Between a grease pump's tee and its pressure gauge goes a fitting that lifts the dial clear of the reservoir beside it, so that it can also be read from the far side. With the tee's upper face as datum, the reservoir's lid is 21 mm up; the tee has a G1/8 port 8.5 mm deep, and the gauge has an R1/8 taper stem 8 mm long, which stops with 1.3 mm of thread showing, and a case of 41 mm diameter centred 25 mm above the stem's shoulder. Pressure is 35 bar, the fitting is in sight and gets splashed, a spanner must hold it while the gauge is turned in, and 2,000 are used a year.

Height is the point of this piece. Screwed straight into the tee, the gauge's case would begin 5.8 mm above it, hidden behind the lid. A body 19.5 mm long raises that to 25.3, which is 4.3 above the lid.

The lower stud is G1/8 and 7 mm long, so its shoulder seats on the tee before the thread bottoms. The upper port is threaded 9 mm deep, enough for the gauge's taper stem. That stem wedges the port open, so the body is 15.5 mm across and leaves 2.9 mm of wall, or 2.1 at the flats.

Six flats, 14 mm across and 4 long, are milled at the mouth, right where the gauge's torque comes in. The rest stays round, as turned from bar. A 4 mm passage joins the two ends. Brass C360 suits the threads and cuts fast, and nickel plating keeps it clean in sight.

CAD program (CadQuery, mm):

```python
"""Gauge adapter."""

import math
import cadquery as cq

POINT = math.tan(math.radians(31))  # length of a drill's point for each mm of its radius
G18 = (9.73, 0.907, 8.8)  # ISO 228 G1/8: d, pitch, core
TAP_ROOM = 2  # drilled beyond the thread of a port
STUD, ACROSS, LENGTH, DEPTH, WAY = 7, 15.5, 19.5, 9, 4
GAUGE_HEX, GAUGE_FLATS = 14, 4
EDGE = 0.5


def turned(outline):
    """A solid of revolution about z, from (radius, z) points."""
    return cq.Workplane("XZ").polyline(outline).close().revolve(360, (0, 0), (0, 1))


def relief(thread):
    """Radius and width of the groove in which a thread runs out."""
    d, pitch, _ = thread
    return d / 2 - 0.75 * pitch, max(1.5, 1.6 * pitch)


def stud(thread, length):
    """A male thread that hangs from z = 0, with its chamfer and relief."""
    r, (root, width) = thread[0] / 2, relief(thread)
    return turned([(0, -length), (root, -length), (r, r - root - length), (r, -width), (root, -width), (root, 0), (0, 0)])


def drilled(d, depth):
    """A hole down from z = 0 that ends in the drill's point."""
    return turned([(0, 0), (d / 2, 0), (d / 2, -depth), (0, -depth - POINT * d / 2)])


def port(thread, depth):
    d, _, core = thread
    return drilled(core, depth + TAP_ROOM).union(cq.Workplane("XY").circle(d / 2).extrude(-depth))


# A body with a stud below, a port above and a passage between them
adapter = (
    cq.Workplane("XY")
    .circle(ACROSS / 2)
    .extrude(LENGTH)
    .edges("%CIRCLE")
    .chamfer(EDGE)
    .union(stud(G18, STUD))
    .cut(port(G18, DEPTH).translate((0, 0, LENGTH)))
    .cut(cq.Workplane("XY", origin=(0, 0, -STUD)).circle(WAY / 2).extrude(STUD + LENGTH))
)

flats = (
    cq.Workplane("XY", origin=(0, 0, LENGTH))
    .circle(ACROSS)
    .polygon(6, GAUGE_HEX / math.cos(math.radians(30)))
    .extrude(-GAUGE_FLATS)
)

result = adapter.cut(flats)
```
